A robot controller stands inside a closed steel cabinet and needs air through the back wall. Design that wall.

Measure from the middle of its lower edge. The end walls, of 2 mm steel, meet it at 520 mm to either side; the floor is at height 0 and the rim at 563. All are welded to it, outside faces flush. The controller's middle is 330 mm to one side.

Give it at least 9,000 mm² of free opening within 120 mm of that line, between 180 and 380 mm up. A 12 mm test finger must not enter. Cable mounts, 12 × 7 mm, are glued to the inside: four at 140 mm on the side away from the controller, 127 to 327 mm up, and one at 260 mm on the controller's side, 397 mm up. Keep those spots plain. Dry indoor air; 1,000 needed a year.

The openings can be cut with the outline, so this is a flat laser-cut sheet with no separate grille. I use 2 mm DC01, 1,040 × 563 mm, to match the end walls at the welds.

Behind the controller are eight slots, each 160 × 8 mm with round ends. Each opens about 1,266 mm², so the field gives 10,100 mm² against the 9,000 asked. A width of 8 mm stops the 12 mm finger. The slots are 20 mm apart, which leaves 12 mm of steel between them.

The field's centre is 320 mm from the middle and it spans 208 to 356 mm in height, clear of every cable mount. A second, equal field lies on the other side. It makes the sheet symmetrical, so it cannot be welded in the wrong way round, and it gives the other bay some air too.

The part in CadQuery (millimetres):

```python
"""Cabinet back. With vent slots for the controller. The origin is the sheet's centre, 281.5 mm above the middle of its lower edge; y points up"""

import cadquery as cq

CABINET_L = 1290
CABINET_R = 110
DECK_Z = 772
BEAM = 150
BEAM_Z = 50
PANEL_T = 2
DECK_T = 3
END_LEG = 15
FRAME_Z = BEAM_Z + BEAM
WALL_Z = FRAME_Z + DECK_T
WALL_H = DECK_Z - 2 * DECK_T - WALL_Z
PANEL_L = CABINET_L - 2 * (CABINET_R + END_LEG)

back = (
    cq.Workplane("XY")
    .rect(PANEL_L, WALL_H)
    .rarray(640, 20, 2, 8)
    .slot2D(160, 8)
    .extrude(PANEL_T)
)

result = back
```
